This part turns the driven link of a robot joint: 90 N m, 250 N m in stops, plus 770 N at the link's face. Heights run from its gear-side face, angles from the dowel.
- Link at 18.7 mm: ten M5 screws on a 47.5 mm circle at 18° + 36°, one 4 mm dowel, pilots 58 mm outside and 37.5 mm inside.
- Crossed rollers, 4 mm, on a 67 mm circle at 7.7 mm; the fixed race round them has a 68 mm bore.
- Seal lip on 58 mm, between 12.2 and 17.2 mm.
- Shaft bearing 30 x 42 x 7, entered from the gear side, from 1.2 to 8.2 mm; 1,370 N at most.
- Six 5.01 mm pins, held 6 mm deep on a 54.5 mm circle at 6° + 60°; up to 3,060 N each.
- Six M4 screws midway between them, reaching 4.9 mm in.
- Grease must not leak through any hole.
- 1,200 a year.

One piece has to be race, seal track, bearing seat and bolting face, and all of these must run true together. I turn it from 100Cr6 tube, drill and tap it, then induction-harden only the race and the seal track, so that the threads stay tough. The track needs at least 45 HRC, or the lip would wear a groove in it, but its hard layer must stay within 1 mm, as the M5 threads lie only 2.75 mm behind it. Race, seal track, seats, faces and pin holes are ground afterwards.

The race is a vee in a 66 mm land. Above it the 58 mm diameter serves both the seal and the link's pilot. A 37.5 mm recess, 10.5 mm deep, takes the inner pilot and leaves a shoulder about 2 mm wide over the shaft bearing. The bearing's seat is 41.99 mm.

All screw, dowel and pin holes are blind, so grease can't leak through them. The M5 holes have 7 mm of thread, and their full drill diameter ends 9.7 mm above the gear face. The holes from below end at 7.2 mm or less, before their points. The pin holes are 5.00 mm for a press fit, and their floors keep the pins from walking.

CAD program (build123d, mm):

```python
"""Output flange."""

from math import cos, hypot, radians, sin, sqrt
from build123d import *

HEIGHT = 45.5
EDGE, LEAD_IN, MOUTH, BLEND = 0.3, 0.5, 0.1, 0.2  # broken edges, mouths of seats, mouths of small holes, blends and rollers' corners
RELIEF_W, RELIEF_DEPTH = 0.8, 0.3  # grinding reliefs
DISC_T, SPACER_T = 5.1, 0.3
GEAR_GAP = 2 * DISC_T + SPACER_T + 0.1  # between the two carrier plates
ECCENTRIC_L = 5.9
NECK_W = 0.6
CRANK_L = 2 * ECCENTRIC_L + NECK_W
SLEEVES, CARRIER_CIRCLE, CARRIER_ANGLE = 6, 54.5, 6  # the angle, from the dowel hole, sets the M4 holes beside the M5 ones; two pin holes lie partly under M5 holes, with 2.7 mm of steel between
CARRIER_PIN_D = 5.01
CARRIER_PIN_SEAT = 6
FRONT_PIN_HOLE = CARRIER_PIN_D - 0.01
FRONT_PIN_DEPTH = CARRIER_PIN_SEAT + 0.2
PIN_DRILL = 4.8
DRILL_OVERRUN = 0.3
CARRIER_SCREW = 4
CARRIER_THREAD_DEPTH = 6
CARRIER_DRILL_DEPTH = 7.2
BEARING_D = 42
BEARING_W = 7
FRONT_SEAT_D = BEARING_D - 0.01
WASHER_T = SPACER_T
ADAPTER_H = 11.5
MOTOR_PILOT_H = 3
MOTOR_PILOT_DEPTH = MOTOR_PILOT_H + 0.2  # the motor seats on its flange
BEARING_STOP = 0.8
HOUSING_H = 18
CROSSED_D = 4
RACE_CIRCLE = 67
RACE_GAP = 1
PRELOAD = 0.002  # on each roller, so the flange has no play; set by the rollers' size class after both races are gauged
RACE_H = 5
RACE_HALF = (CROSSED_D - PRELOAD) / sqrt(2)  # from a roller's middle to the apex of a race
FLANGE_D = RACE_CIRCLE - RACE_GAP
OUTPUT_D = 58
RECESS_D = 37.5
RECESS_DEPTH = 10.5
OUTPUT_HOLES, OUTPUT_CIRCLE, OUTPUT_SCREW, DOWEL_D = 10, 47.5, 5, 4
OUTPUT_THREAD_DEPTH, OUTPUT_DRILL_DEPTH, DOWEL_DEPTH, DOWEL_DRILL, DOWEL_DRILL_DEPTH, SEAL_TRACK_L = 7, 9, 5, 3.8, 5.8, 7
RING_Z = ADAPTER_H + HOUSING_H
RACE_Z = RING_Z + RACE_H
BEARING_Z = (HEIGHT - RECESS_DEPTH - BEARING_W, MOTOR_PILOT_DEPTH + BEARING_STOP)  # front, rear
GEAR_Z = BEARING_Z[0] - WASHER_T - CRANK_L / 2  # middle of the cycloid stage
OUTPUT_Z = GEAR_Z + GEAR_GAP / 2
OUTPUT_H = HEIGHT - OUTPUT_Z
RACE_LAND_H, BEARING_SEAT = OUTPUT_H - SEAL_TRACK_L, OUTPUT_H - RECESS_DEPTH
TAP_DRILL = {2.5: 2.05, 3: 2.5, 4: 3.3, 5: 4.2}
DRILL_POINT = 0.18  # height of a 140 degree point, in diameters


def race(way, z):
    """Corners of a vee race at height z with a relief at its apex, from the top down; way is 1 for the outer race and -1 for the inner."""
    land, apex = RACE_CIRCLE / 2 + way * RACE_GAP / 2, RACE_CIRCLE / 2 + way * RACE_HALF
    mouth, half = RACE_HALF - RACE_GAP / 2, RELIEF_W / 2
    throat, floor = apex - way * half, apex + way * 0.1
    return [(land, z + mouth), (throat, z + half), (floor, z + half), (floor, z - half), (throat, z - half), (land, z - mouth)]


OUTPUT_SECTION = [
    (FLANGE_D / 2, 0, LEAD_IN), *race(-1, RACE_Z - OUTPUT_Z)[::-1], (FLANGE_D / 2, RACE_LAND_H, LEAD_IN),
    (OUTPUT_D / 2, RACE_LAND_H, LEAD_IN), (OUTPUT_D / 2, OUTPUT_H, LEAD_IN),
    (RECESS_D / 2, OUTPUT_H, LEAD_IN), (RECESS_D / 2, BEARING_SEAT, EDGE),
    (BEARING_D / 2 + RELIEF_DEPTH, BEARING_SEAT), (BEARING_D / 2 + RELIEF_DEPTH, BEARING_SEAT - RELIEF_W),
    (FRONT_SEAT_D / 2, BEARING_SEAT - RELIEF_W), (FRONT_SEAT_D / 2, 0, 2 * LEAD_IN)]


def chamfered(corners):
    """The points of a closed section, with its corners' chamfers cut."""
    points = []
    for k, (r, z, *size) in enumerate(corners):
        if not any(size):
            points.append((r, z))
            continue
        for r1, z1, *_ in (corners[k - 1], corners[(k + 1) % len(corners)]):
            part = size[0] / hypot(r1 - r, z1 - z)
            points.append((r + (r1 - r) * part, z + (z1 - z) * part))
    return points


def half_section(corners):
    with BuildSketch(Plane.XZ) as sketch:
        Polygon(*chamfered(corners), align=None)
    return sketch.sketch


def drilled(d, depth, mouth=0, core=0, core_depth=0):
    """Section of a hole below z = 0, with a chamfered mouth; a blind one goes on at its core size to the drill's point."""
    start = [(0, 0), (d / 2 + mouth, 0), (d / 2, -mouth)] if mouth else [(0, 0), (d / 2, 0)]
    if not core:
        return start + [(d / 2, -depth), (0, -depth)]
    return start + [(d / 2, -depth), (core / 2, -depth), (core / 2, -core_depth), (0, -core_depth - DRILL_POINT * core)]


def turned(corners):
    with BuildPart() as part:
        revolve(half_section(corners), Axis.Z)
    return part.part


def circle_of(diameter, count, angle=0):
    """Evenly spaced points on a circle."""
    return [(diameter / 2 * cos(a), diameter / 2 * sin(a)) for a in (radians(angle + k * 360 / count) for k in range(count))]


def places(points, z):
    return [Pos(x, y, z) for x, y in points]


def underside(points, z=0):
    """Places on a face that looks down."""
    return [place * Rot(180, 0, 0) for place in places(points, z)]


OUTPUT_HOLE_AT = circle_of(OUTPUT_CIRCLE, OUTPUT_HOLES, 180 / OUTPUT_HOLES)
DOWEL_AT = (OUTPUT_CIRCLE / 2, 0)
SLEEVE_AT = circle_of(CARRIER_CIRCLE, SLEEVES, CARRIER_ANGLE)
POST_AT = circle_of(CARRIER_CIRCLE, SLEEVES, CARRIER_ANGLE + 180 / SLEEVES)

thread = turned(drilled(OUTPUT_SCREW, OUTPUT_THREAD_DEPTH, BLEND, TAP_DRILL[OUTPUT_SCREW], OUTPUT_DRILL_DEPTH))
dowel_hole = turned(drilled(DOWEL_D, DOWEL_DEPTH, MOUTH, DOWEL_DRILL, DOWEL_DRILL_DEPTH))
pin_hole = turned(drilled(FRONT_PIN_HOLE, FRONT_PIN_DEPTH, EDGE, PIN_DRILL, FRONT_PIN_DEPTH + DRILL_OVERRUN))
post_thread = turned(drilled(CARRIER_SCREW, CARRIER_THREAD_DEPTH, MOUTH, TAP_DRILL[CARRIER_SCREW], CARRIER_DRILL_DEPTH))
with BuildPart() as flange:
    revolve(half_section(OUTPUT_SECTION), Axis.Z)
    with Locations(*places(OUTPUT_HOLE_AT, OUTPUT_H)):
        add(thread, mode=Mode.SUBTRACT)
    with Locations((*DOWEL_AT, OUTPUT_H)):
        add(dowel_hole, mode=Mode.SUBTRACT)
    with Locations(*underside(SLEEVE_AT)):
        add(pin_hole, mode=Mode.SUBTRACT)
    with Locations(*underside(POST_AT)):
        add(post_thread, mode=Mode.SUBTRACT)

result = flange.part
```
